A robot joint's motor shaft is stopped by a pin that drops beside it. The piece on the shaft that the pin catches is wanted, 3,000 a year. Radii count from the shaft's axis.

- Shaft seat: 31.96 mm in diameter. The piece must be able to slip on it.
- Two bronze washers, 42 mm across, squeeze it from both sides with 420 N, dry. It should slip at about 4.7 N m, so that the gear is spared.
- The height between the washers is 2 mm.
- Pin: hardened, 8.9 mm across, centred at radius 32 mm. A fixed wall stands behind it at 34.2 mm.
- The shaft may turn 90° at most before it is caught.
- The catch may come at 2,020 rpm, either way round, and the pin must find time to drop in.

A catch within 90° asks for four arms, and the blow asks for arms that spring. It is laser cut from 2 mm hard spring strip; a flat outline needs no other tool.

The hub matches the washers at 42 mm, with a 32.2 mm bore that turns freely on the shaft. Two dry faces at a friction of 0.3 slip at 2 x 0.3 x 420 N x 18.7 mm = 4.7 N m.

Each arm tapers from 8 mm at the hub to 2.2 mm near the pin, so its whole length bends and not only its root. Slim arms also leave wide gaps for the pin to fall into. A 5 mm radius joins arm and hub.

The tips end at 33.5 mm, past the pin's centre and 0.7 mm short of the wall. They widen again to 2.5 mm, which makes a hollow in each flank. The round pin beds in it instead of meeting a corner, whichever way the shaft turns.

A catch at full speed should stress the arms to about 1000 MPa. That is an estimate, still to be tested.

The part in CadQuery (millimetres):

```python
"""Large brake star. Squeezed dry between two bronze washers (friction 0.3), it slips at 4.7 N m, which the gear's ratio of 101 makes 480 N m at the joint. From 0.2 to 0.4 it still
holds the loaded arm and stays under the gear's momentary limit of 840 N m."""

from math import hypot, sqrt
import cadquery as cq

STAR, STAR_ARMS, STAR_WAIST, STAR_TIP, STAR_OVER, STAR_HOLLOW, STAR_FILLET = 2, 4, 1.8, 2.7, 1.5, 6, 5
DISC_SPRING_WIDTH = 5
PIN = 9

journal = 35
pin_at = 32
star_root = 8  # width of an arm at the hub
star_seat = journal / 2 - 1.5
star_hub, star_r = star_seat + DISC_SPRING_WIDTH, pin_at + STAR_OVER


def mirrored(points):
    return points + [(-x, y) for x, y in points[::-1]]


def star_arm():
    """It reaches past the pin's middle, and takes the pin in a hollow of its flank. It tapers, so that all of it springs under the blow."""
    waist = sqrt(pin_at ** 2 - ((STAR_WAIST + PIN) / 2) ** 2)
    return (
        cq.Workplane("XY")
        .polyline(mirrored([(star_root / 2, star_hub - 1), (STAR_WAIST / 2, waist), (STAR_TIP / 2, star_r)]))
        .close()
        .extrude(STAR)
        .edges("|Z")
        .filter(lambda e: abs(e.Center().y - waist) < 0.01)
        .fillet(STAR_HOLLOW)
        .edges("|Z and >Y")
        .fillet(0.3)
    )


arm = star_arm()
star = cq.Workplane("XY").circle(star_hub).extrude(STAR)
for k in range(STAR_ARMS):
    star = star.union(arm.rotate((0, 0, 0), (0, 0, 1), (180 + 360 * k) / STAR_ARMS))

result = (
    star.edges("|Z")
    .filter(lambda e: abs(e.Center().y) > 1e-6 and hypot(e.Center().x, e.Center().y) < star_hub + 0.1)
    .fillet(STAR_FILLET)
    .cut(cq.Workplane("XY").circle(star_seat + 0.1).extrude(STAR))
)
```
